A robot's wheel axle runs in two 6004 ball bearings (20 x 42 x 12) inside a housing. We need the ring that goes between their inner rings.

The outer rings sit either side of a housing shoulder, 11.9 mm wide with a 36 mm bore. The inner rings must stand 12.0 mm apart, so that the outer rings keep 0.1 mm of float. The inner rings' faces measure 27 mm across. The axle, 20.01 mm at its seats, is pressed in last, from outboard, while a sleeve supports the inboard inner ring. That force must not pass through the balls.

Until the axle arrives, the ring lies loose between the bearings, with the axle horizontal, and nobody can reach it. The axle's leading edge has a 0.5 mm chamfer. In use the ring turns with the axle at 200 rpm. 200 a year.

The ring is a strut for the press force and has to find its own centre. I turn it from free-cutting steel and blacken it.

It is 12 mm long, as the inner rings require. The outside is 26 mm, inside the rings' 27 mm faces, so it touches nothing that stands still. The bore is 20.2 mm, which slips over the axle's seat.

A plain 26 mm ring would drop 5 mm in the 36 mm housing bore and block the axle. A collar of 35 mm, 4 mm wide, limits the drop to 0.5 mm. The 0.5 mm chamfers on axle and bore then pick it up. Once the axle is through, the collar turns with 0.5 mm of air round it.

The collar is the bar's own surface. It stands in the middle, so the piece can go in either way round.

CAD program (CadQuery, mm):

```python
"""Bearing spacer. It stands between the inner rings, so that the axle's press force goes past the balls. Its collar centres it in the housing until then."""

import cadquery as cq

LEAD_IN = 0.5
TRACK = 520
WHEEL_X = TRACK / 2
CARRIER_W = 40
PLATE_T = 12
PLATE_X = WHEEL_X - CARRIER_W / 2 - PLATE_T
HOUSING_L = 38
GEARBOX_X = PLATE_X - HOUSING_L
BEARING_W = 12
BEARING_X = (GEARBOX_X + 6, GEARBOX_X + 30)
SPACER_L = BEARING_X[1] - BEARING_X[0] - BEARING_W
SPACER_D, SPACER_BORE, SPACER_COLLAR, SPACER_COLLAR_W = 26, 20.2, 35, 4

half = [
    (SPACER_BORE / 2, SPACER_L / 2 - LEAD_IN),
    (SPACER_BORE / 2 + LEAD_IN, SPACER_L / 2),
    (SPACER_D / 2, SPACER_L / 2),
    (SPACER_D / 2, SPACER_COLLAR_W / 2),
    (SPACER_COLLAR / 2, SPACER_COLLAR_W / 2),
]
spacer = (
    cq.Workplane("XZ")
    .polyline([(r, -z) for r, z in half] + half[::-1])
    .close()
    .revolve(360, (0, 0, 0), (0, 1, 0))
)

result = spacer
```
